A robot's left thumb folds across the palm on this link, which swings 60 degrees about an 8 mm bolt parallel to the fingers. From the bolt's axis at mid-height: the palm's pocket is 18.6 mm wide along the bolt, and its flat floor lies 10.2 mm behind the axis. Two pull lines, 0.8 mm thick, leave that floor 5 mm to either side of the axis, one to close and one to open. The next hinge, a 3 mm grooved pin, lies 25 mm out and 13 mm toward the fingertips, with the thumb pointing 52 degrees outward. The next segment's fork has an 8.5 mm slot, whose floor lies 7.8 mm from the pin, and turns 80 degrees. The closing line pulls with up to 92 N, the opening one with 126 N, and a handshake puts 10 N on the thumb's tip, 77 mm from the bolt. Forty a year.

Two hinges at an angle, with two lines threaded through both, make this hard to machine. Nylon powder printing forms the angled channels directly.

A barrel 19 mm across and 18 mm long turns on the bolt in an 8.3 mm bore, with 0.3 mm at each end in the pocket. Two lugs on it land on the pocket's floor, one when the thumb is flat and one after 60 degrees, so the lines needn't limit the travel. The handshake's 0.77 N m and the opening line's 0.63 N m, 126 N at 5 mm, together press the flat thumb's lug with about 310 N on 42 mm², or 7.4 MPa. At full fold the closing line runs about 10 mm from the axis and presses the other lug with some 200 N, or 5 MPa. Printed nylon bears over 40 MPa.

The lines run in an open groove 4 mm wide. The opening line wraps the groove's round floor, while the closing line cuts straight across the hinge.

At the far end a tongue 8 mm wide enters the next fork. Its pin seat is printed slightly under 3 mm, so that the grooved pin grips here and the fork runs free. A heel on the tongue stops the next segment from bending backward.

CAD program (FreeCAD, mm):

```python
"""Left thumb base."""

import FreeCAD as App
import Part
from FreeCAD import Vector

X = Vector(1, 0, 0)
Y = Vector(0, 1, 0)
Z = Vector(0, 0, 1)
RUN = 0.3
PIN_D = 8
FINGER_PIN_D = 3
UNDERSIZE = 0.045
THUMB_RANGE = 60
TENDON_R = 5
FINGER_W = 17
FINGER_R = 8
TONGUE_W = 8
FORK_FLOOR, POCKET_FLOOR, STOP_GAP = 7.8, 10.2, 0.05  # from a hinge to the face that its stops land on
THUMB_KNUCKLE = (25, -13, 52)


def block(x0, x1, y0, y1, z0, z1):
    corner = Vector(min(x0, x1), min(y0, y1), min(z0, z1))
    return Part.makeBox(abs(x1 - x0), abs(y1 - y0), abs(z1 - z0), corner)


def boss(axis, d, start, end):
    """A cylinder about the x or z axis."""
    return Part.makeCylinder(d / 2, end - start, axis * start, axis)


def slab(axis, outline, start, end):
    """An extruded polygon. Its coordinates are (y, z) for x and (x, y) for z."""
    if axis == X:
        points = [Vector(start, u, v) for u, v in outline]
    else:
        points = [Vector(u, v, start) for u, v in outline]
    face = Part.Face(Part.makePolygon(points + [points[0]]))
    return face.extrude(axis * (end - start))


def link(height, width, start, end):
    """A bar along x with round ends about z = 0 and z = height."""
    r = width / 2
    edges = [
        Part.LineSegment(Vector(start, r, 0), Vector(start, r, height)),
        Part.Arc(Vector(start, r, height), Vector(start, 0, height + r), Vector(start, -r, height)),
        Part.LineSegment(Vector(start, -r, height), Vector(start, -r, 0)),
        Part.Arc(Vector(start, -r, 0), Vector(start, 0, -r), Vector(start, r, 0)),
    ]
    face = Part.Face(Part.Wire([e.toShape() for e in edges]))
    return face.extrude(X * (end - start))


def knuckle(x, z, spread):
    return App.Placement(Vector(x, 0, z), App.Rotation(Y, -spread))


def finger_bar(z0, z1):
    bar = block(-FINGER_W / 2, FINGER_W / 2, -FINGER_R, FINGER_R, z0, z1)
    return bar.makeFillet(6, [e for e in bar.Edges if e.BoundBox.ZLength > 1])


def finger_stub(length):
    """The end of a finger's segment, or a stub on the palm: a grooved tongue about the next hinge, which lies at the origin."""
    stub = finger_bar(5, length)
    stub = stub.cut(boss(X, 2 * FINGER_R + 1, -FINGER_W, FINGER_W))
    stub = stub.cut(block(-FINGER_W, FINGER_W, -FINGER_W, 0, 0, FINGER_R + 0.6))
    stub = stub.fuse(link(4, 14, -TONGUE_W / 2, TONGUE_W / 2)).removeSplitter()
    # the wall over the closing line's channel
    stub = stub.fuse(block(-TONGUE_W / 2, TONGUE_W / 2, -7, 0, 0, FINGER_R + 0.6)).removeSplitter()
    heel = STOP_GAP - FORK_FLOOR  # the opening line draws the next segment straight against this
    outline = [(0, 0), (0, -6.5), (3, heel), (5.5, heel), (6.8, 0)]
    stub = stub.fuse(slab(X, outline, -TONGUE_W / 2, TONGUE_W / 2)).removeSplitter()
    ring = boss(X, 2 * 8, -1.4, 1.4).cut(boss(X, 2 * (TENDON_R - 0.4), -1.4, 1.4))
    stub = stub.cut(ring)
    stub = stub.cut(block(-1.4, 1.4, 0, FINGER_R, heel, -TENDON_R))
    for side in (1, -1):  # the groove ends square, at the channels' mouths
        stub = stub.cut(block(-1.4, 1.4, side * TENDON_R, side * FINGER_R, 0, 5))
    stub = stub.cut(boss(X, FINGER_PIN_D - UNDERSIZE, -FINGER_W, FINGER_W))
    return stub.removeSplitter()


def tendon_ways(a, b, d=2.4):
    """Channels for the closing and the opening line, from a to b (x, z)."""
    ways = []
    for y in (-TENDON_R, TENDON_R):
        start, end = Vector(a[0], y, a[1]), Vector(b[0], y, b[1])
        ways.append(Part.makeCylinder(d / 2, (end - start).Length, start, end - start))
    return ways


def stop_lugs(travel):
    """Two lugs on a folding part's barrel, as (y, toward the palm): one lands on the pocket's floor when it is flat, the other after travel."""
    floor = POCKET_FLOOR - STOP_GAP
    lug = [Vector(8, 4, 0), Vector(6, floor, 0), Vector(3, floor, 0), Vector(0.5, 9, 0)]
    turn = App.Rotation(Z, travel)
    other = [turn.multVec(Vector(-q.x, q.y, 0)) for q in lug[::-1]]
    return [(0, 0)] + [(p.x, p.y) for p in lug + other]


def line_groove(mouth):
    """An open groove through a folding part's barrel and lugs, about its bolt z, with the digit toward +x. The opening line wraps the groove's floor;
    the closing line cuts across the hinge from the mouth of its channel."""
    outline = [(-13, -13), (mouth, -13), (mouth, -3.8), (0, -3.8), (0, 3.8), (4, 3.8), (4, 13), (-13, 13)]
    return slab(Z, outline, -2, 2).cut(boss(Z, 2 * TENDON_R, -2, 2))


def make_thumb_base():
    place = knuckle(*THUMB_KNUCKLE)
    root = place.multVec(Vector(0, 0, 21))
    thumb = finger_stub(26).transformed(place.toMatrix())  # about its bolt
    for side in (1, -1):
        thumb = thumb.cut(block(-12, 10.5, -12, 12, side * 9, side * 30))
    thumb = thumb.fuse(boss(Z, 19, -9, 9)).removeSplitter()
    thumb = thumb.fuse(slab(Z, [(-w, y) for y, w in stop_lugs(THUMB_RANGE)], -9, 9)).removeSplitter()
    thumb = thumb.cut(boss(Z, PIN_D + RUN, -9, 9))
    for way in tendon_ways((3.9, 0), (root.x + 1, 0), 3.8):
        thumb = thumb.cut(way)
    thumb = thumb.cut(line_groove(11))
    for way in tendon_ways((root.x, root.z), THUMB_KNUCKLE[:2]):
        thumb = thumb.cut(way)
    return thumb.removeSplitter()


result = make_thumb_base()
Part.show(result)
```
